- The upright lower wall round a barn robot's nose, painted with the hood above it.
- Datum: x from the centreline, y rearward from the foremost point of the hood, z from the floor.
- The sloping hood joins its top edge at z 434 and follows its plan.
- Frame screws, M8: at x ±708, y 980, z 180 and 370. A cross beam at y 280, z 180 also takes one at each end, and is cut to suit.
- It ends at y 1,040, 2 mm before the next hood section.
- Two docking funnels, 120 mm across, open forward at x ±413, y 118, z 335, and must be reached from outside.
- A floor nozzle, M12, points down at x 0, y 58, with its tip at z 372. It too must be reached from outside.
- The scraper lies below, with its top at z 120. Its two 40 mm posts stand at x ±636, y 337, and reach z 194.
- Cows rub and kick against it.
- 50 a year. Sheets are 3 m long at most, and there are no forming tools.

Without forming tools a round nose has to be made of flats. The skirt is one strip of 2 mm DC01 with nine upright creases. The facets swing back by 7, 21.5, 51 and 80° on each side and then run straight. Flat it is about 2.96 m long, so it comes from a 3 m sheet in one piece. The creases also stiffen it against kicks.

The posts decide the 80° facet. It passes just inside them, with under 3 mm to spare, and only then widens to the frame screws at x ±708. The lower edge at z 145 stays 25 mm above the scraper.

Each funnel sits behind a 158 mm hole in the 21.5° facet. Seen from ahead, that hole is about 146 mm wide, which leaves at least 8 mm beside the funnel.

The screw holes are 9 mm for M8. An oval hole of 78 × 48 mm lies across the centre crease at z 386, in front of the floor nozzle's tip.

The part in OpenSCAD (millimetres):

```openscad
/* Nose skirt. */

$fn = 192;

CLEAR_M8 = 9;  // ISO 273 clearance hole
SEAM = 0.1;  // each edge of a welded sheet seam stands back so far
HOOD_T = 2;
HOOD_R = 3;
HOOD_X = 708;
SKIRT_Z = 145;
SKIRT_TOP = 434;
NOSE_ANGLES = [7, 21.5, 51, 80];  // the last facet widens the body behind the wing posts
NOSE_Y = 2;
NOSE_XS = [0, 302, 496, 593, HOOD_X];
NOSE_LENGTH = 1040;
NOSE_SCREWS = [[980, 180], [980, 370]];  // [y, z]
PORT_D = 158;  // docking holes in the second facet
PORT_ALONG = 114;
PORT_Z = 340;
OVAL_W = 78;
OVAL_H = 48;
OVAL_Z = 386;
BEAM_Y = 280;
BEAM_Z = 180;

function crease_y(k) = k == 0 ? NOSE_Y
    : crease_y(k - 1) + (NOSE_XS[k] - NOSE_XS[k - 1]) * tan(NOSE_ANGLES[k - 1]);

// The sharp corners of the sheet's inside, from the centre crease to the side
NOSE = [for (k = [0 : 4]) [NOSE_XS[k], crease_y(k)]];

module both_sides() {
    children();
    mirror([1, 0, 0]) children();
}

// Round hole along z, deep to either side of the plane
module pierce(d, depth = 12) {
    cylinder(d = d, h = 2 * depth, center = true);
}

// On a facet's inside: from its lower inner corner, x level, y up, z outward
module facet(column) {
    translate([NOSE[column].x, NOSE[column].y, SKIRT_Z])
        rotate([90, 0, NOSE_ANGLES[column]])
            children();
}

// The room inside the skirt with sharp corners, running on past the open end
module room() {
    past = NOSE_LENGTH + 50;
    polygon(concat(
        NOSE,
        [[HOOD_X, past], [-HOOD_X, past]],
        [for (k = [4 : -1 : 1]) [-NOSE[k].x, NOSE[k].y]]
    ));
}

// Folded sheet seen from above
module sheet() {
    difference() {
        offset(r = HOOD_R + HOOD_T) offset(delta = -HOOD_R) room();
        offset(r = HOOD_R) offset(delta = -HOOD_R) room();
        translate([-HOOD_X - 10, NOSE_LENGTH - SEAM])
            square([2 * HOOD_X + 20, 100]);
    }
}

module skirt() {
    // Where the nose beam's axis meets the last facet
    beam_run = (BEAM_Y - NOSE[3].y) / sin(NOSE_ANGLES[3]);

    difference() {
        translate([0, 0, SKIRT_Z + SEAM])
            linear_extrude(SKIRT_TOP - SKIRT_Z - 2 * SEAM)
                sheet();

        both_sides() {
            facet(1)
                translate([PORT_ALONG, PORT_Z - SKIRT_Z, 0])
                    pierce(PORT_D);

            for (p = NOSE_SCREWS)
                translate([HOOD_X, p[0], p[1]])
                    rotate([0, 90, 0])
                        pierce(CLEAR_M8);

            facet(3)
                translate([beam_run, BEAM_Z - SKIRT_Z, 0])
                    pierce(CLEAR_M8);

            // Half of the oval, from the centre crease outward
            facet(0)
                hull()
                    for (x = [0, (OVAL_W - OVAL_H) / 2])
                        translate([x, OVAL_Z - SKIRT_Z, 0])
                            pierce(OVAL_H, 10);
        }
    }
}

skirt();
```
